Turning a knob at the front of a grinder's saddle drives the table through a rack and pinion. This shaft joins knob and pinion.

Distances from the shaft's rear end:
- Bushes, bore 12 mm, at 0 to 15 and 188 to 203
- Pinion, bore 12 mm, at 15.5 to 40.5, pitch radius 16.5 mm; a 4 mm cross pin goes through its hub at 35.5
- Knob, bore 12 mm, at 203.3 to 228.8, with an M6 set screw at 220.3

The pinion is put into a closed window in the saddle first, and the shaft is then pushed through it from the front. The window locates the pinion endways.

The table needs up to 50 N at the rack. Grinding dust is about, and the bushes are oiled sparingly. 500 shafts a year.

The shaft has to pass through a bush and the pinion from one end, so it has one diameter and no shoulders. I turn it from C45, grind it to 11.96 mm over its full 228.8 mm for the bushes, and blacken it.

The torque is 50 N x 16.5 mm = 0.83 N m. That gives about 2.5 N/mm² in torsion in the plain bar and a few times that at the pin hole, so the bores set the diameter, not strength.

A reamed cross hole at 35.5 mm takes the pinion's pin, which both drives the pinion and holds the shaft endways. At the knob, a flat 11 mm long and about 1 mm deep is milled under the set screw. The screw then cannot slip round, and any burr it raises stays below the round, so the knob still comes off. Both ends have 0.5 mm chamfers to enter the bushes.

The model, in build123d:

```python
"""Traverse shaft. From the rear bush to the knob, with the pinion's pin hole and a flat for the knob's set screw"""

import math
from collections import namedtuple
from build123d import *

RIGHT = (1, 0, 0)
BACK = (0, 1, 0)
UP = (0, 0, 1)
FIT = 0.04
PIN_PRESS = 0.02
LEAD_IN = 0.5
PITCH = {2: 0.4, 3: 0.5, 4: 0.7, 5: 0.8, 6: 1, 8: 1.25, 10: 1.5, 12: 1.75, 14: 1.5, 16: 2}  # coarse, but for M14
PLATE_T = 15
TABLE_Y = 165
PINION_W = 15
PINION_HUB = 10
PINION_HUB_D = 22
KNOB_L = 51.5
KNOB_HOLLOW = 25
SHAFT_D = 12
BUSH_L = 15
KNOB_SCREW_Z = 17
SHAFT_FLAT = (11, 1)
PINION_ROOM = (147.3, 173)
SHAFT_END = PINION_ROOM[1] + BUSH_L
KNOB_Y = -PLATE_T - 0.3
PINION_PIN_Y = TABLE_Y - (PINION_W + PINION_HUB) / 2


def tan(angle):
    return math.tan(math.radians(angle))


def row(count, pitch):
    """Evenly spaced places about zero."""
    return [(k - (count - 1) / 2) * pitch for k in range(count)]


def frame(at, way=UP, turn=0):
    """A place whose z points along way, turned about it; before the turn, its x lies along x, or along y if way does."""
    return Plane(at, x_dir=BACK if abs(Vector(way).X) > 0.999 else None if Vector(way).X else RIGHT, z_dir=way).location * Rot(0, 0, turn)


def outline(points, plane=Plane.XY, radius=0):
    with BuildSketch(plane) as sketch:
        with BuildLine():
            Polyline(*points, close=True)
        make_face()
        if radius:
            fillet(sketch.vertices(), radius)
    return sketch.sketch


def oblong(xs, ys, z=0, radius=0):
    return outline([(xs[0], ys[0]), (xs[1], ys[0]), (xs[1], ys[1]), (xs[0], ys[1])], Plane.XY.offset(z), radius)


def block(xs, ys, zs, mode=Mode.ADD, radius=0):
    extrude(oblong(xs, ys, zs[0], radius), zs[1] - zs[0], dir=UP, mode=mode)


def turned(profile, mode=Mode.ADD, place=Location(), radius=0):
    """A profile of (radius, z) points, revolved about the z of place."""
    revolve(place * outline(profile, Plane.XZ, radius), Axis.Z.located(place), mode=mode)


def ring(outside, inside, z0, z1, edge=LEAD_IN):
    """A sleeve, or a plain round if inside is 0, with broken edges."""
    r, b = outside / 2, inside / 2
    hollow = [(b + edge, z1), (b, z1 - edge), (b, z0 + edge), (b + edge, z0)] if inside else [(0, z1), (0, z0)]
    turned([(r - edge, z0), (r, z0 + edge), (r, z1 - edge), (r - edge, z1), *hollow])


def boss(places, way, d, length, mode=Mode.ADD):
    with Locations(*[frame(at, way) for at in places]):
        Cylinder(d / 2, length, align=(Align.CENTER, Align.CENTER, Align.MIN), mode=mode)


def drill(places, way, d, depth):
    boss(places, way, d, depth, Mode.SUBTRACT)


Holes = namedtuple("Holes", "name kind places way d depth pitch", defaults=[0])


def core_size(hole):
    """The drill that goes before a tap or reamer."""
    less = {"tap": hole.pitch or PITCH.get(hole.d), "ream": 0.25 if hole.d > 13 else 0.2}
    return math.floor(20 * (hole.d - less.get(hole.kind.split()[0], 0)) + 0.01) / 20


def drill_point(d):
    return d / 2 / tan(59)


def sink(chart):
    """Cuts the holes of a chart; under a blind thread or fit the drill goes deeper."""
    for hole in chart:
        drill(hole.places, hole.way, hole.d, hole.depth)
        if hole.kind in ("drill", "tap", "ream"):
            core, depth = core_size(hole), hole.depth + {"drill": 0, "tap": 3 * PITCH.get(hole.d, 0), "ream": 2}[hole.kind]
            with BuildPart(mode=Mode.PRIVATE) as bit:
                turned([(0, 0), (core / 2, 0), (core / 2, depth), (0, depth + drill_point(core))])
            add([frame(at, hole.way) * bit.part for at in hole.places], mode=Mode.SUBTRACT)


PINION_PIN = Holes("cross pin", "ream through", [(-PINION_HUB_D / 2, 0, PINION_W + PINION_HUB / 2)], RIGHT, 4 - PIN_PRESS, PINION_HUB_D)
SHAFT_L, SHAFT_FLAT_Z = SHAFT_END - KNOB_Y + KNOB_L - KNOB_HOLLOW - 1, [SHAFT_END - KNOB_Y + KNOB_SCREW_Z + z for z in row(2, SHAFT_FLAT[0])]
SHAFT_PIN = Holes("cross pin", "ream through", [(-SHAFT_D / 2, 0, SHAFT_END - PINION_PIN_Y)], RIGHT, PINION_PIN.d, SHAFT_D)

with BuildPart() as shaft:
    ring(SHAFT_D - FIT, 0, 0, SHAFT_L)
    block((-SHAFT_D, SHAFT_FLAT[1] - SHAFT_D / 2), row(2, SHAFT_D), SHAFT_FLAT_Z, Mode.SUBTRACT)
    sink([SHAFT_PIN])

result = shaft.part
```
